Grippers are bolted to this piece, at the end of a robot arm that carries 5 to 6 kg. They are changed often.

Datum: the output face of the last gear, on its axis.
- The gear's output hub is 55.97 mm across and stands 2.5 mm proud of its fixed case, which is 68 mm across.
- In the hub's face are six M3 threads on a 49 mm circle, and a 3 mm pin hole at 24.5 mm radius, midway between two of them.
- The tool face lies 12 mm ahead of the datum and follows ISO 9409-1-31.5-4-M5: 40 mm spigot, 20 mm recess 6 mm deep, four M5 threads on 31.5 mm, and a 5 mm pin hole on the same circle.
- The drive gives up to 16 N m.
- Coolant mist; 400 a year.
- The screws to the gear go in from the front.

Tools are changed often, so the M5 threads and the pin hole should be in steel. The flange is turned from C45 and drilled. Its steel is left bare, so it must be kept oiled against coolant.

The standard fixes the front. Behind the 40 mm spigot, a 64 mm collar gives room for the six M3 screws; their counterbores clear the spigot by 1.25 mm, and the heads lie below the collar's face. At 2 kN each, friction holds 6 × 2 kN × 0.15 × 24.5 mm = 44 N m, against 16.

The collar reaches 2 mm back over the gear's hub with a 56 mm bore. That rim centres the flange, and it stays 0.5 mm off the fixed case. A 3 mm pin then only has to set the angle. Its hole has a counterbore at the back for a collared pin, which the gear's face keeps in.

The M5 threads are 10 mm deep, and their 4.2 mm core holes go right through the 12 mm, so they are easy to tap, and to clean when the flange is off. Once it is on, the gear's hub lies right behind them. If the threads went right through too, a screw that reached 12 mm would stop on the hub and push the flange off its M3 screws. Here it jams at the thread's end, 2 mm short of the hub, and strains only the flange. It still stops before it clamps the gripper, so a tool's screws must reach 8 to 10 mm into the flange, and never more. The collar's rim is laser-marked "M5 DEPTH 10 MAX".

The part in build123d (millimetres):

```python
"""Tool flange."""

import math
from dataclasses import dataclass, replace
from build123d import *

WRIST = 85


def facing(way, x=0, y=0, z=0, turn=0):
    """A plane through a point that looks along "+X", "-Y" and so on."""
    normal = Vector(*(int(way[0] + "1") * (axis == way[1]) for axis in "XYZ"))
    return Plane(Plane((x, y, z), (0, 1, 0) if way[1] == "X" else (1, 0, 0), normal).location * Rot(0, 0, turn))


def polar(radius, angle):
    return radius * math.cos(math.radians(angle)), radius * math.sin(math.radians(angle))


def circle_of(pcd, count, first=0):
    return tuple(polar(pcd / 2, first + 360 * k / count) for k in range(count))


PITCH = {3: 0.5, 4: 0.7, 5: 0.8, 6: 1, 8: 1.25}
CLEARANCE = {3: 3.4, 4: 4.5, 5: 5.5, 6: 6.6, 8: 9}
COUNTERBORE = {3: 6.5, 4: 8, 5: 10, 6: 11, 8: 15}


@dataclass(frozen=True, eq=False)
class Bolts:
    """A pattern of screws. The threads start in `face`, which looks toward the heads."""
    face: Plane
    spots: tuple
    size: int
    length: int
    grip: float = 0
    standard: str = "ISO4762"
    wall: float = 0  # tapped right through a wall of this thickness

    @property
    def thread_depth(self):
        return self.wall or math.ceil(self.length - self.grip + 1.5 * PITCH[self.size])

    @property
    def drill_depth(self):
        return self.wall or self.thread_depth + math.ceil(2 * PITCH[self.size])

    def places(self, height=0):
        return [self.face.location * Pos(x, y, height) for x, y in self.spots]

    def on(self, face):
        return replace(self, face=face)


LEAD_IN = 0.5
DOWEL = 3
COLLAR_SINK = (1.5, 1.2)
J6_HUB_D = 56
J6_FACE = 73
COLLAR_D, COLLAR_TO = 64, 79
TOOL_D, TOOL_RECESS_D, TOOL_RECESS, TOOL_PCD, TOOL_PIN_D = 40, 20, 6, 31.5, 5  # ISO 9409-1-31.5-4-M5
FLANGE_SCREWS = Bolts(facing("+X", J6_FACE), circle_of(49, 6, 30), 3, 6, 2.5)
FLANGE_DOWEL = (-24.5, 0)
TOOL_THREADS = Bolts(facing("+Z", z=WRIST - J6_FACE), circle_of(TOOL_PCD, 4, 45), 5, 8)  # 10 deep, so that a long screw stops short of the gear's hub; the core holes come out at the back
ON_BASE = (Align.CENTER, Align.CENTER, Align.MIN)
CUT = Mode.SUBTRACT


def rounds(plane, d, z0, z1, spots=((0, 0),), mode=Mode.ADD):
    """Cylinders square to a plane, between two heights."""
    with Locations(*(plane.location * Pos(x, y, min(z0, z1)) for x, y in spots)):
        Cylinder(d / 2, abs(z1 - z0), align=ON_BASE, mode=mode)


def bore(plane, d, z0, z1, spots=((0, 0),)):
    rounds(plane, d, z0, z1, spots, CUT)


def tapped(*patterns):
    for bolts in patterns:
        bore(bolts.face, bolts.size, 0, -bolts.thread_depth, bolts.spots)
        if not bolts.wall:
            bore(bolts.face, bolts.size - PITCH[bolts.size], 0, -bolts.drill_depth, bolts.spots)


def cleared(bolts, sunk=0):
    """Clearance holes, with counterbores that rise `sunk` above the heads' seats."""
    bore(bolts.face, CLEARANCE[bolts.size], 0, bolts.grip, bolts.spots)
    if sunk:
        bore(bolts.face, COUNTERBORE[bolts.size], bolts.grip, bolts.grip + sunk, bolts.spots)


def turned(profile, plane=Plane.XY, mode=Mode.ADD):
    """Revolves corners (radius, height) or (radius, height, chamfer) about the plane's normal."""
    with BuildSketch(Plane.XZ) as half:
        Polygon(*chamfered(profile), align=None)
    add(plane.location * Solid.revolve(half.sketch.face(), 360, Axis.Z), mode=mode)


def chamfered(profile):
    points = []
    for before, corner, after in zip([profile[-1], *profile], profile, [*profile[1:], profile[0]]):
        if len(corner) == 2:
            points.append(corner)
            continue
        for other in (before, after):
            share = corner[2] / math.dist(corner[:2], other[:2])
            points.append((corner[0] + share * (other[0] - corner[0]), corner[1] + share * (other[1] - corner[1])))
    return points


def collar_sink(face, d, spot, way):
    """The counterbore for a diamond pin's collar. The mating piece covers it, so the pin can't work out"""
    bore(face, d + COLLAR_SINK[0], 0, way * COLLAR_SINK[1], [spot])


def tool_flange_profile():
    face, collar = WRIST - J6_FACE, COLLAR_TO - J6_FACE
    return [(TOOL_RECESS_D / 2, face, LEAD_IN), (TOOL_D / 2, face, LEAD_IN), (TOOL_D / 2, collar), (COLLAR_D / 2, collar, 1), (COLLAR_D / 2, -2, 0.3), (J6_HUB_D / 2, -2, 0.3),
            (J6_HUB_D / 2, 0), (7, 0), (7, face - TOOL_RECESS), (TOOL_RECESS_D / 2, face - TOOL_RECESS)]


with BuildPart() as flange:
    turned(tool_flange_profile())  # the collar's rim is laser-marked "M5 DEPTH 10 MAX"
    tapped(TOOL_THREADS)
    bore(TOOL_THREADS.face, TOOL_PIN_D, 0, J6_FACE - WRIST, [(0, TOOL_PCD / 2)])
    cleared(FLANGE_SCREWS.on(Plane.XY), sunk=4)
    bore(Plane.XY, DOWEL, 0, COLLAR_TO - J6_FACE, [FLANGE_DOWEL])
    collar_sink(Plane.XY, DOWEL, FLANGE_DOWEL, 1)

result = flange.part
```
